This plate closes the opening between two air chambers and carries a fan's inlet ring and motor bracket. Measure from the fan axis.

- Host: four M10 bolts at (±225, ±225), in a bay 505 mm square.
- Inlet ring, on the front: six M6 screws on a 187 mm radius, the first at 20°. The ring's curved part is 339 mm across where it passes the plate, and 266 mm at its throat.
- Bracket: four feet on the rear face, with M6 threads at (±197, ±152) and (±152, ±197). The M10 bolts pass through the feet too.

The bracket and its load weigh 27 kg, centred about 300 mm behind the plate. The air pressure differs by up to 1,200 Pa. The air is damp at times. Once the fan is on, nobody can hold a nut behind the plate. We need 4,000 a year.

The bolts clamp the feet directly, so the plate mainly has to stay flat and tight. The overhang is 27 × 9.81 × 0.3 = 79 N m, or about 90 N of pull at each upper bolt. Air presses on the plate and on the ring down to its throat, which adds 0.194 m² × 1,200 Pa = 233 N.

Galvanised sheet of 2 mm is enough if its free sides are stiffened. All four edges are therefore folded forward, 15 mm deep, which leaves the rear face clear for the feet. Laser and brake make this without a die.

The plate is 500 mm square, 2.5 mm clear of the bay on each side. The 340 mm opening just clears the ring's curve. Holes of 8.7 mm take M6 clinch nuts for the ring, so its screws go in from the front alone. The feet get 6.6 mm holes and the host's bolts 11 mm. All holes stay clear of the bends. Eight spare holes, four of 7 mm and four of 9 mm, leak until plugged. Unsealed, the gap round the plate leaks far more, as 505² − 500² = 5,025 mm² stays open. A self-adhesive strip of closed-cell EPDM foam, 10 mm wide and 4 mm thick, therefore goes all round the folded edges before the plate enters the bay. It fits on their flats, which are 11 mm wide, and the bay squeezes it to 2.5 mm. The M10 bolts let the plate sit up to 0.5 mm off centre, so the gap can reach 3 mm on one side, where the foam is still squeezed by a quarter. Wetting the foam helps it slide in. The strip and the clinch nuts are bought, and the model leaves them out.

The model, in FreeCAD:

```python
"""Support plate. The origin is on the fan axis at the front face; +Z points to the rear and +Y down."""

import math

import FreeCAD as App
import Part
from FreeCAD import Vector

PLATE, PLATE_T, PLATE_EDGE, PLATE_BEND, PLATE_OPENING = 500, 2, 15, 2, 340
MOUNT_PITCH, MOUNT_D, EDGE_L = 450, 11, 495.5
SPARE_HOLES = [(226, 45, 7), (220, 35, 9)]  # radius, angle, diameter; four of each
RING_SCREW_R = 187
RING_SCREW_ANGLE = 20
CLEAR = {3: 3.4, 4: 4.5, 5: 5.5, 6: 6.6, 8: 9}  # ISO 273 clearance holes
CLINCH_HOLE = 8.7  # for the M6 clinch nuts
FOOT_SCREWS = [(197, 152), (152, 197)]


def circle_of(radius, count, start=0):
    angles = [math.radians(start + i * 360 / count) for i in range(count)]
    return [(radius * math.cos(a), radius * math.sin(a)) for a in angles]


def grid_of(x, y):
    return [(i * x / 2, j * y / 2) for i in (-1, 1) for j in (-1, 1)]


RING_SCREWS = circle_of(RING_SCREW_R, 6, RING_SCREW_ANGLE)
STRUT_SCREWS = [p for x, y in FOOT_SCREWS for p in grid_of(2 * x, 2 * y)]


def holes(places, d):
    return [Part.makeCylinder(d / 2, PLATE_T + 2, Vector(x, y, -1)) for x, y in places]


def flat_plate():
    flat = PLATE - 2 * (PLATE_BEND + PLATE_T)
    plate = Part.makeBox(flat, flat, PLATE_T, Vector(-flat / 2, -flat / 2, 0))
    cutters = holes([(0, 0)], PLATE_OPENING)
    cutters += holes(grid_of(MOUNT_PITCH, MOUNT_PITCH), MOUNT_D)
    cutters += holes(STRUT_SCREWS, CLEAR[6])
    cutters += holes(RING_SCREWS, CLINCH_HOLE)
    for radius, angle, d in SPARE_HOLES:
        cutters += holes(circle_of(radius, 4, angle), d)
    return plate.cut(Part.makeCompound(cutters))


outer = PLATE_BEND + PLATE_T
half = PLATE / 2 - outer


def bend_point(radius, angle):
    a = math.radians(angle)
    return Vector(half + radius * math.cos(a), -half, -PLATE_BEND + radius * math.sin(a))


outer_bend = Part.Arc(*[bend_point(outer, a) for a in (90, 45, 0)])
inner_bend = Part.Arc(*[bend_point(PLATE_BEND, a) for a in (0, 45, 90)])
outer_end = Vector(PLATE / 2, -half, PLATE_T - PLATE_EDGE)
inner_end = Vector(PLATE / 2 - PLATE_T, -half, PLATE_T - PLATE_EDGE)
profile = Part.Wire([
    outer_bend.toShape(),
    Part.makeLine(bend_point(outer, 0), outer_end),
    Part.makeLine(outer_end, inner_end),
    Part.makeLine(inner_end, bend_point(PLATE_BEND, 0)),
    inner_bend.toShape(),
    Part.makeLine(bend_point(PLATE_BEND, 90), bend_point(outer, 90)),
])
# the fold's outer flat takes the foam strip, 10 x 4, that seals the plate in its bay
edge = Part.Face(profile).extrude(Vector(0, 2 * half, 0))
# closes the corners in front of the reliefs
lip = Part.makeBox(PLATE_T, EDGE_L, PLATE_EDGE - outer,
                   Vector(PLATE / 2 - PLATE_T, -EDGE_L / 2, PLATE_T - PLATE_EDGE))
edge = edge.fuse(lip).removeSplitter()

edges = [edge.rotated(Vector(0, 0, 0), Vector(0, 0, 1), angle) for angle in (0, 90, 180, 270)]
result = flat_plate().multiFuse(edges).removeSplitter()
Part.show(result)
```
